Near its front wheel a robotic mower carries small circuit boards that feel the magnetic field of a wire in the ground. Each needs a dry housing that hangs from a flat steel plate.

- The plate's underside is the datum. It closes the housing and has screw holes 67 mm apart, for 2.9 mm screws, on the board's long axis.
- Board: 48 x 26 x 1.6 mm, two 3.2 mm holes 38 apart, underside 15.5 mm below the plate. Its plug stands 10 mm high on top, and its cable leads out through a sealing grommet in the plate. Allow 5 mm free beneath.
- Seal to the plate: O-ring of 2 mm cord, 52 mm bore.
- The field must reach the board from below.
- Splashes, wet grass and light knocks.
- Two per machine, 3,000 a year.

A cup of mild steel would shield the board from the field, and one of stainless steel would have to be drawn, so the housing is plastic. PP-GF30 takes up hardly any water and moulds well at 2 mm or so.

It is a cup 23 mm deep, open upward. The plate serves as its lid, so there is only one joint to seal. The rim is 60 x 38 mm, with a groove 1.5 deep that squeezes the 2 mm cord by a quarter. Both lid screws stand outside the groove in their own posts, so their holes can't leak inward. Held by the rim alone, each post would hang on a neck only 3.2 mm wide and 3.5 deep: squeezing the cord takes about 1.8 N/mm, 300 N in all, so each screw pulls 150 N at 3.5 mm from the neck and would bend it to some 80 MPa, about what breaks PP-GF30. So each post has a web to the cup's wall, 3 mm wide and as deep as the post's 9 mm, which brings the neck down to 13 MPa.

Two posts on the floor hold the board at 15.5 below the rim and leave 5.5 under it. The room round the board has about 1 mm to spare each way. The cup's walls taper by 1°, and the screw holes run with the mould's opening, so the tool needs no slides.

The model, in CadQuery:

```python
"""Sensor case. Cup round a front boundary sensor, sealed against its holder by an O-ring; the origin lies on its rim."""

import math
import cadquery as cq

DRAFT, CORE_DRAFT = 1, 0.6
PILOT_3 = 2.1
LOOP_SIZE, LOOP_HOLES = (48, 26), [(19, 0), (-19, 0)]
POD_DEPTH, POD_WALL, POD_RIM, POD_BOARD_Z, POD_SCREWS = 23, 2, 5, -15.5, [(33.5, 0), (-33.5, 0)]


def post(spots, diameter, start, end, taper):
    """Round bosses or holes at the spots, from one level to another; the diameter holds at the end."""
    foot = diameter / 2 + abs(end - start) * math.tan(math.radians(taper))
    return cq.Workplane("XY", origin=(0, 0, start)).pushPoints(spots).circle(foot).extrude(end - start, taper=taper)


def cored(spots, diameter, mouth, floor):
    """Moulded holes that widen toward their mouth."""
    return post(spots, diameter, mouth, floor, CORE_DRAFT)


def pod_plan(grow):
    """The room round a boundary sensor's board, grown by so much."""
    return (
        cq.Sketch()
        .rect(LOOP_SIZE[0] + 2 + 2 * grow, LOOP_SIZE[1] + 2 + 2 * grow)
        .vertices()
        .fillet(3 + grow)
        .reset()
    )


floor = POD_WALL - POD_DEPTH

rim = cq.Workplane("XY").placeSketch(pod_plan(POD_RIM)).extrude(-3.5, taper=DRAFT)
# webs from the posts to the wall; the room is cut out between them
webs = cq.Workplane("XY").rect(2 * POD_SCREWS[0][0], 3).extrude(-9, taper=DRAFT)
room = cq.Workplane("XY").placeSketch(pod_plan(0.4)).extrude(floor, taper=DRAFT)
groove = (
    cq.Workplane("XY")
    .placeSketch(pod_plan(POD_RIM - 1.1))
    .extrude(-1.5)
    .cut(cq.Workplane("XY").placeSketch(pod_plan(POD_RIM - 3.7)).extrude(-1.5))
)

case = (
    cq.Workplane("XY")
    .placeSketch(pod_plan(POD_WALL + 0.5))
    .extrude(-POD_DEPTH, taper=DRAFT)
    .union(rim)
    .union(post(POD_SCREWS, 7.5, 0, -9, DRAFT))
    .union(webs)
    .cut(room)
    .cut(groove)
    .union(post(LOOP_HOLES, 6.5, floor, POD_BOARD_Z, DRAFT))
    .cut(cored(LOOP_HOLES, PILOT_3, POD_BOARD_Z, floor))
    .cut(cored(POD_SCREWS, PILOT_3, 0, -9))
)

result = case
```
